This part closes one side and half the top of the space round an engine's fan belt, and is carried by the wire fan guard in front. From the crank axis and the guard's rear face, pulley rims of 84 mm radius on the axis and 74 mm radius 270 mm above it turn 7 to 34.5 mm behind the face, and a back plate that shakes with the engine stands at 42 mm and needs a 6 mm slot; the guard's upright 4 mm wires are 11.5 mm apart, the first 5.75 mm from the middle plane, where the other half begins. An apron's side, 103 mm out, ends 16 mm below the axis, the part slides in sideways over an engine leg 18 mm below the axis, a 100 N push must not bring it against the pulleys, and 400 are needed a year.

The guard stands still while the engine shakes, so I make a rim that grows from the wires and stops short of the back plate. It is laser-cut and folded from 1.52 mm DC01, and coated with the guard.

- **Width:** 42 - 6 = 36 mm.
- **Outline:** the side stands 103 mm out, in line with the apron, and leaves 103 - 1.5 - 84 = 17.5 mm to the crank pulley. The top, 355 mm up, leaves 9.5 mm over the fan pulley.
- **Lower end:** 14 mm below the axis, so it passes 4 mm over the engine leg and leaves a 2 mm seam to the apron.
- **Tabs:** four, 30 mm wide, are bent outward, where the welder can reach them. On the side they reach 20.5 mm out and cover two wires. Reliefs let the rest of the edge stand straight on the guard.
- **Push:** as a beam over the 120 mm between tabs, the side bends 100 x 120³ / (48 x 210,000 x 10.5) = 1.6 mm. Round the upper corner the tabs are 179 mm apart; a straight beam of that length would bend 5.4 mm, and the fan pulley is 24 mm away. The free rear edge will also twist; that is to be tested.

The model, in build123d:

```python
"""Near belt guard. The crank axis lies along x at y = 0, z = 645, with z up; the guard's rear face is at x = -1700, and the engine lies toward +x."""

from math import radians, sin, tan
from build123d import *

PANEL_T = 1.52
GUARD_X = -1700
BELT_GUARD_Z, BELT_GUARD_W = (631, 1000), 36  # the rims end above the engine's legs, over which they slide in
BELT_GUARD_LINES = {-1: [(103, BELT_GUARD_Z[0]), (103, 957), (55, BELT_GUARD_Z[1]), (2, BELT_GUARD_Z[1])],
                    1: [(145, BELT_GUARD_Z[0]), (296, 765), (296, 885), (90, BELT_GUARD_Z[1]), (2, BELT_GUARD_Z[1])]}
BELT_TABS = {-1: [(0, 20, 1), (0, 125, 1), (0, 245, 1), (2, 34, 1)],  # the rims' welding tabs: side of the line, how far along it, and outward (1) or inward
             1: [(0, 30, 1), (0, 130, 1), (1, 60, -1), (2, 60, 1), (2, 170, 1), (3, 60, 1)]}
BELT_TAB_W, BELT_TAB_L, BELT_TAB_ROOT, BELT_TAB_RELIEF = 30, 22, 4, 2
X, Y, Z = Vector(1, 0, 0), Vector(0, 1, 0), Vector(0, 0, 1)
WAYS = {"x": X, "y": Y, "z": Z}


def across(axis, at):
    return {"x": Plane.YZ.offset(at), "y": Plane.XZ.offset(-at), "z": Plane.XY.offset(at)}[axis]


def both(half):
    return -half, half


def blended(points, radii, close=False):
    """A line through points, with a tangent arc at each corner that has a radius."""
    points, spans = [Vector(p) for p in points], []
    for k, (p, r) in enumerate(zip(points, radii)):
        if r and (close or 0 < k < len(points) - 1):
            a, b = (points[k - 1] - p).normalized(), (points[(k + 1) % len(points)] - p).normalized()
            half = radians(a.get_angle(b)) / 2
            spans.append((p + a * (r / tan(half)), p + (a + b).normalized() * (r / sin(half) - r), p + b * (r / tan(half))))
        else:
            spans.append((p,))
    edges = []
    for k, span in enumerate(spans):
        if len(span) == 3:
            edges.append(Edge.make_three_point_arc(*span))
        onward = spans[(k + 1) % len(spans)][0]
        if (close or k < len(spans) - 1) and (onward - span[-1]).length > 1e-6:
            edges.append(Edge.make_line(span[-1], onward))
    return Wire(edges)


def outline(*points):
    """A sketch from corners (u, v) or (u, v, radius)."""
    return Sketch([Face(blended([p[:2] for p in points], [p[2] if len(p) > 2 else 0 for p in points], close=True))])


def symmetric(*points):
    """An outline from its half at positive u."""
    return outline(*points, *[(-p[0], *p[1:]) for p in reversed(points)])


def repeated(sketch, places):
    return Sketch([place * face for face in sketch.faces() for place in places])


def at_centres(sketch, centres):
    return repeated(sketch, [Pos(*centre) for centre in centres])


def rects(width, height, centres=((0, 0),), r=0):
    return at_centres(symmetric((width / 2, -height / 2, r), (width / 2, height / 2, r)), centres)


def rect(us, vs, r=0):
    return rects(abs(us[1] - us[0]), abs(vs[1] - vs[0]), [(sum(us) / 2, sum(vs) / 2)], r)


def pad(axis, span, sketch, mode=Mode.ADD):
    """Extrudes a sketch over a span of an axis, or of a plane's normal."""
    low, high = sorted(span)
    plane, way = (axis.offset(low), axis.z_dir) if isinstance(axis, Plane) else (across(axis, low), WAYS[axis])
    return extrude(plane * sketch, high - low, dir=way, mode=mode)


def cut(axis, span, sketch):
    pad(axis, span, sketch, Mode.SUBTRACT)


def fold(axis, span, line, t, r=None):
    """Folded sheet: line is one of its faces, the metal lies to the left of it (to the right if t is negative)."""
    r = r or bend_radius(abs(t))
    points = [Vector(p) for p in line]
    lefts = [Z.cross(b - a).normalized() for a, b in zip(points, points[1:])]
    face, back = [], []
    for p, a, b in zip(points, [lefts[0], *lefts], [*lefts, lefts[-1]]):
        q, bend = p + (a + b) * (t / (1 + a.dot(b))), a.cross(b).Z * t
        radii = (0, 0) if abs(bend) < 1e-9 else (r + abs(t), r) if bend > 0 else (r, r + abs(t))
        face.append((p.X, p.Y, radii[0]))
        back.append((q.X, q.Y, radii[1]))
    pad(axis, span, outline(*face, *reversed(back)))


def bend_radius(t):
    return 2 if t < 2 else 4 if t < 4 else 6 if t < 6 else 10


def belt_guard_line(side):
    return [(side * y, z) for y, z in BELT_GUARD_LINES[side]]


def belt_tabs(side):
    """For each tab of a rim: the plane across the rim at its middle, and the side of that plane's y axis to which it is bent."""
    line = [Vector(0, *corner) for corner in belt_guard_line(side)]
    runs = [(b - a).normalized() for a, b in zip(line, line[1:])]
    return [(Plane(line[k] + runs[k] * along, x_dir=X, z_dir=runs[k]), side * way) for k, along, way in BELT_TABS[side]]


side = -1

root = GUARD_X + BELT_TAB_ROOT
with BuildPart() as p:
    fold("x", (GUARD_X, GUARD_X + BELT_GUARD_W), belt_guard_line(side), side * PANEL_T)
    for plane, way in belt_tabs(side):
        back = -side * PANEL_T if way == side else 0
        cut(plane, both(BELT_TAB_W / 2 + BELT_TAB_RELIEF), rect((GUARD_X, root), both(2 * PANEL_T)))
        fold(plane, both(BELT_TAB_W / 2), [(root, back), (GUARD_X, back), (GUARD_X, back + way * BELT_TAB_L)], -way * PANEL_T)

result = p.part
```
